Visitors hang from the tusks of an animatronic elephant. Both tusks are carried by one cross beam welded under the skull's spine, and that joint needs stiffening on both sides of the spine. 48 pieces a year.

Datum: the spine's underside, at the beam's centreline.

- Spine: steel tube running fore and aft, 60 mm high and 30 mm wide, with flat sides.
- Beam: steel tube running crosswise, 40 x 40 mm, its top against the spine's underside.
- Load: 700 N at a tusk's tip, 0.88 m ahead of the beam, twists the beam with about 620 N m. The pair of stiffeners must carry this into the spine without lasting bend.
- The spine and beam are already joined when the stiffeners are added.
- The same piece must fit left and right.
- Keep the beam's underside clear. Humid surroundings.

Twist in the beam becomes a push up on one of its faces and down on the other. At 40 mm apart, 620 N m is about 15 kN, shared by two plates. So each plate straddles the beam and is welded down both its front and its back.

The plate is 4 mm S355. Its upper 30 mm lies flat on the spine's side and is 90 mm long. Below, two legs run 36 mm down the beam and stop 4 mm short of its underside. The notch is 40.6 mm wide, so it slips over the beam once that is in place.

Each leg is 24.7 mm wide at the spine, where the force is greatest, and tapers toward its foot. There 7.7 kN on 24.7 x 4 mm is 78 MPa of direct stress. The force also acts off the leg's middle and bends it, which is why I don't use a milder steel. The outline is symmetrical, so one laser-cut piece fits both sides.

CAD program (build123d, mm):

```python
"""Tusk gusset, drawn flat: x runs forward along the spine, y up. The spine's underside at the beam's centreline is at (404, -50)."""

from build123d import *

BOOM_TUBE = {"type": "box", "w": 40, "h": 40, "wall": 2, "r": 4}
SPINE_TUBE = {"type": "box", "w": 30, "h": 60, "wall": 3, "r": 4}
SPINE_Z = -20
SKULL_T = 4
TUSK_BEAM_X = 404
TUSK_GUSSET = (45, 27, 36, 0.6)


def rounded(points, radius):
    with BuildSketch() as sketch:
        add(Face(Wire.make_polygon(points if Face(Wire.make_polygon(points)).normal_at().Z > 0 else points[::-1])))
        fillet(sketch.vertices(), radius)
    return sketch.sketch


def plate(thickness, outline, holes=(), windows=()):
    """A laser-cut plate: the sketches of its outline, round holes (x, y, diameter) and the sketches of its windows."""
    with BuildPart() as part:
        with BuildSketch():
            for sketch in outline:
                add(sketch)
            for sketch in windows:
                add(sketch, mode=Mode.SUBTRACT)
            for x, y, d in holes:
                with Locations((x, y)):
                    Circle(d / 2, mode=Mode.SUBTRACT)
        extrude(amount=thickness)
    return part.part


def panel(x0, x1, y0, y1, radius=6):
    return rounded([(x0, y0), (x1, y0), (x1, y1), (x0, y1)], radius)


(top, foot, depth, play), x, under = TUSK_GUSSET, TUSK_BEAM_X, SPINE_Z - SPINE_TUBE["h"] / 2
outline = [(x - top, SPINE_Z), (x - top, under), (x - foot, under - depth), (x + foot, under - depth), (x + top, under), (x + top, SPINE_Z)]
half = (BOOM_TUBE["w"] + play) / 2

result = plate(SKULL_T, [rounded(outline, 4)], windows=[panel(x - half, x + half, under - 2 * depth, under, 3)])
```
